- Holds a resolver's rotor endwise on the tail of a motor shaft.
- Zero is the resolver rotor's outer face, outward positive.
- Resolver rotor: hub 17 across, bore 12; a key carries its torque.
- Shaft tail: ends at -0.6 mm, with an M4 thread on its axis.
- Resolver stator round it: bore 21, ending at zero.
- A fixed cover's inner face lies at +5 mm; whatever holds the disc must stay clear of it too.
- 3,000 rpm, next to windings that carry 4.5 kHz signals.
- Quantity: 6,000 a year.

There are only 5 mm before the cover. A socket head screw has a 4 mm head, so even on a 1 mm disc it would touch. I sink the head instead: the disc is 3.5 mm thick with a 9 mm countersink for an M4 screw, and everything ends 1.5 mm short of the cover.

The countersink is 2.25 deep, which leaves 1.25 mm of straight 4.5 mm hole under it. The disc is 17 across, like the hub, so it bears on the full face and stays 2 mm clear of the stator's bore line. Since the shaft ends 0.6 mm below the hub's face, the disc presses on the resolver and never bottoms.

Stainless 303 is barely magnetic, which suits a piece beside the resolver's windings. It is turned, drilled, countersunk and parted from bar, then faced.

CAD program (FreeCAD, mm):

```python
"""Clamp disc."""

import FreeCAD as App
import Part
from FreeCAD import Vector

PLATE_EDGE = 0.3
RESOLVER_HUB_D = 17
DISC_D, DISC_T, DISC_HOLE, DISC_SINK_D = RESOLVER_HUB_D, 3.5, 4.5, 9  # for ISO 10642 M4


def half_section(*corners):
    """A half section to revolve about z. A corner is (r, z)."""
    points = [Vector(r, 0, z) for r, z in corners]
    return Part.Face(Part.makePolygon(points + points[:1]))


def clamp_disc_hole():
    """The turned outline of countersink and hole, from the outer face inward."""
    return [(DISC_SINK_D / 2, DISC_T), (DISC_HOLE / 2, DISC_T - (DISC_SINK_D - DISC_HOLE) / 2), (DISC_HOLE / 2, 0)]


rim = DISC_D / 2
disc = half_section(*clamp_disc_hole(), (rim - PLATE_EDGE, 0), (rim, PLATE_EDGE), (rim, DISC_T - PLATE_EDGE), (rim - PLATE_EDGE, DISC_T)).revolve(Vector(0, 0, 0), Vector(0, 0, 1), 360)

result = disc
Part.show(result)
```
